Needed: 200 a year of the long middle member of a banner bar, which runs just above the floor at the side of an exhibit booth. The bar's supports are 939.8 mm apart. Measured from one support, the member begins at 53 mm and ends at 886.8 mm, against round collars 25.4 mm across. From each collar a plug of 18.6 mm diameter reaches 25 mm into the member, and both ends are then welded shut. The banner's pull is 100 N, but somebody may step on the middle with 800 N, and the bar shouldn't stay bent.

The step sets the wall. At mid-span it makes a moment of 800 x 939.8 / 4 = 188 Nm. In 1 in x 1/8 in tube that is 171 MPa, below the 240 MPa yield I allow for 6061-T6. A 1/16 in wall would see 282 MPa and stay bent.

The 1/8 in wall also leaves a 19.05 mm bore, which fits over the plugs with 0.45 mm of play and needs no machining. The welds soften the tube's ends, but there the moment is only 400 x 53 = 21 Nm, or about 19 MPa.

The tube is sawn to 833.8 mm. Its one feature is a 3 mm vent hole through one wall, 50.8 mm from an end and so clear of the plug. Without a vent, air heated by the last weld would blow out through the molten metal.

The model, in CadQuery:

```python
"""Side tube, along z. z = 0 is the end nearer the vent, 53 mm from the centre of a support."""

import cadquery as cq

INCH = 25.4
CELL = 6 * INCH
CHORD_D = INCH
CHORD_R = CHORD_D / 2
HALF = CELL / 2 - CHORD_R  # from the axis of the truss to the chord centres
ARM = 1.5 * CELL  # from the middle of a junction to its seams
SCREW_AT = 2 * INCH  # from the tube's end to the vent
BRACE_WALL = INCH / 8  # set by a step on the middle of the bar
COLLAR_L = 8
VENT_D = 3  # lets the air out of a tube that is welded shut
HOOK_L = 45
HEAD_L = HOOK_L + COLLAR_L
ROW_Y = 2 * CELL + ARM
SIDE_TUBE_L = 2 * (ROW_Y - HALF - HEAD_L)

vent = (
    cq.Workplane("YZ", origin=(0, 0, SCREW_AT))
    .circle(VENT_D / 2)
    .extrude(CHORD_D)
)

result = (
    cq.Workplane("XY")
    .circle(CHORD_R)
    .circle(CHORD_R - BRACE_WALL)
    .extrude(SIDE_TUBE_L)
    .cut(vent)
)
```
